One shaft carries the rotor, brake hub and fan of a 550 W motor at 1,370 rpm. Stations count from the motor's flange face, positive toward the fan. The drive end is a standard 19 x 40 mm stub from -40 to 0 with a 6 mm key. Two 6204 bearings (bore 20) lie at 11.2 to 25.2 and 173 to 187, with 20 mm seals at 1 to 8 and 187.5 to 194.5. The rotor core, bore 26 JS6, lies at 59 to 124, and rings beside it leave 32 mm free. The brake hub, bore 17, lies at 195.5 to 213.5, a 17 mm seal at 230.7 to 237.7, and the fan, bore 15, at 262 to 282; both have 5 mm keyways. The brake can put 8.6 N m into the shaft. Plan for 4,000 a year.

Parts are fitted from both ends, so the shaft steps down both ways from a 28 mm land between the core and the rear bearing. The core is pressed on from the front against that land, on a 26.03 mm seat. The rear bearing meets its other end.

It is turned from 28 mm C45 bar, 326 mm long. The seats are ground between centres, so that they share one axis. Flat ends would give the centres no seat, and the bar has no spare length to carry one. So each end has a 60 degree centre hole, drilled before turning: 2.5 mm at the pilot, 5.3 mm at the mouth and 5.5 mm deep. Bearing and seal share a 20 mm journal at each end. Small cones at the core and hub seats and at both journals ease the parts on.

The brake's torque runs from the hub to the drive end. The weakest place is the hub's key seat: taken as a plain 14 mm shaft, 8.6 N m gives 16 MPa of shear. That is little for C45, so the bores set the diameters. Grooves at 213.5 and 282.1 mm take circlips behind hub and fan.

The part in build123d (millimetres):

```python
"""Motor shaft."""

from math import radians, tan
from build123d import *

CUT = Mode.SUBTRACT
DRAFT = 1.5
K5 = 0.01
ROTOR_FIT = 0.03
PLAY = 0.04
LEAD_IN, LEAD_ANGLE = 0.6, 30  # cones that ease on the seals, bearings, core and hub
B6204 = (20, 47, 14)
CLIP_17 = (16.2, 1, 2.3, 3.8, 1.7, 3.3)
CLIP_15 = (14.3, 1, 2.2, 3.6, 1.7, 3.3)
DRIVE_KEY = (6, 6, 28, 3.5)
SMALL_KEY = (5, 5, 16, 3)
CENTRE_HOLE = (2.5, 5.3, 5.5)  # 60 degrees, for turning and grinding: pilot, mouth, depth
WAVE_H = 2.2
MOTOR_X = 80
SHAFT_D = 19
SHAFT_L = 40
FRAME_X = 109
FRAME_L = 139
FRONT_SHOULDER = 9
CORE_X = 139
CORE_L = 65
ROTOR_SEAT = 26
REAR_X = FRAME_X + FRAME_L
REAR_L = 27
REAR_WALL = 8
BRAKE_X = REAR_X + REAR_L
HUB_L = 18
HUB_X = BRAKE_X + 0.5
FAN_X = 342
FAN_HUB_L = 20
FAN_PLAY = 0.1


def lean(depth, angle=DRAFT):
    return depth * tan(radians(angle))


def stepped(start, *lands, edge=0.5, eased=()):
    """Outline (radius, height) of a shaft from its lands (diameter, end), with both ends chamfered and a lead-in at each eased shoulder."""
    points = []
    for diameter, end in lands:
        points += [(diameter / 2, start), (diameter / 2, end)]
        start = end
    for z in eased:
        k = [height for _, height in points].index(z)
        way = 1 if points[k + 1] > points[k] else -1
        (low, _), (high, _) = sorted(points[k:k + 2])
        foot = max(low, high - LEAD_IN)
        points[k:k + 2] = sorted({(low, z), (foot, z), (high, z + way * lean(high - foot, 90 - LEAD_ANGLE))})[::way]
    (r0, z0), (r1, z1) = points[0], points[-1]
    return [(r0 - edge, z0), (r0, z0 + edge), *points[1:-1], (r1, z1 - edge), (r1 - edge, z1)]


def solid(outline):
    return [(0, outline[0][1]), *outline, (0, outline[-1][1])]


def turned(points, mode=Mode.ADD, plane=Plane.XZ):
    """Revolves a half section (radius, height) about the plane's upright axis."""
    with BuildSketch(plane) as section:
        Polygon(*points, align=None)
    revolve(section.sketch, Axis(plane.origin, plane.y_dir), mode=mode)


def ring(bore, outside, z0, z1, mode=Mode.ADD, plane=Plane.XZ):
    turned([(bore / 2, z0), (outside / 2, z0), (outside / 2, z1), (bore / 2, z1)], mode, plane)


def key_seat(diameter, z, key):
    """The floor of a shaft's keyway, which faces +x."""
    return Plane((diameter / 2 - key[3], 0, z), x_dir=(0, 0, 1), z_dir=(1, 0, 0)).location


FRONT_BEARING, REAR_BEARING = FRONT_SHOULDER + WAVE_H, BRAKE_X - REAR_WALL - B6204[2] - MOTOR_X
CORE_Z, HUB_Z, FAN_Z, HUB_BORE, FAN_BORE = CORE_X - MOTOR_X, HUB_X - MOTOR_X, FAN_X - MOTOR_X, 17, 15
SHAFT_KEYS = [(SHAFT_D, -SHAFT_L / 2, DRIVE_KEY), (HUB_BORE, HUB_Z + HUB_L / 2, SMALL_KEY), (FAN_BORE, FAN_Z + FAN_HUB_L / 2, SMALL_KEY)]
SHAFT_CLIPS = [(HUB_Z + HUB_L, CLIP_17), (FAN_Z + FAN_HUB_L + FAN_PLAY, CLIP_15)]
SHAFT_END = FAN_Z + FAN_HUB_L + 4


def motor_shaft_outline():
    journal = B6204[0] + K5
    return stepped(-SHAFT_L, (SHAFT_D, 0), (journal, FRONT_BEARING + B6204[2]), (25, CORE_Z), (ROTOR_SEAT + ROTOR_FIT, CORE_Z + CORE_L),
                   (28, REAR_BEARING), (journal, HUB_Z), (HUB_BORE - PLAY, FAN_Z), (FAN_BORE, SHAFT_END), eased=[0, CORE_Z, HUB_Z, FAN_Z])


def make_key(key):
    with BuildPart() as bar:
        with BuildSketch():
            SlotOverall(key[2], key[0])
        extrude(amount=key[1])
    return bar.part


with BuildPart() as shaft:
    turned(solid(motor_shaft_outline()))
    for z, (groove, thickness, *_) in SHAFT_CLIPS:
        ring(groove, ROTOR_SEAT, z, z + thickness + 0.1, CUT)
    for diameter, z, key in SHAFT_KEYS:
        add(key_seat(diameter, z, key) * make_key(key), mode=CUT)
    pilot, mouth, depth = CENTRE_HOLE
    for z, way in (-SHAFT_L, 1), (SHAFT_END, -1):
        turned(solid([(mouth / 2, z), (pilot / 2, z + way * lean((mouth - pilot) / 2, 60)), (pilot / 2, z + way * depth)]), CUT)

result = shaft.part
```
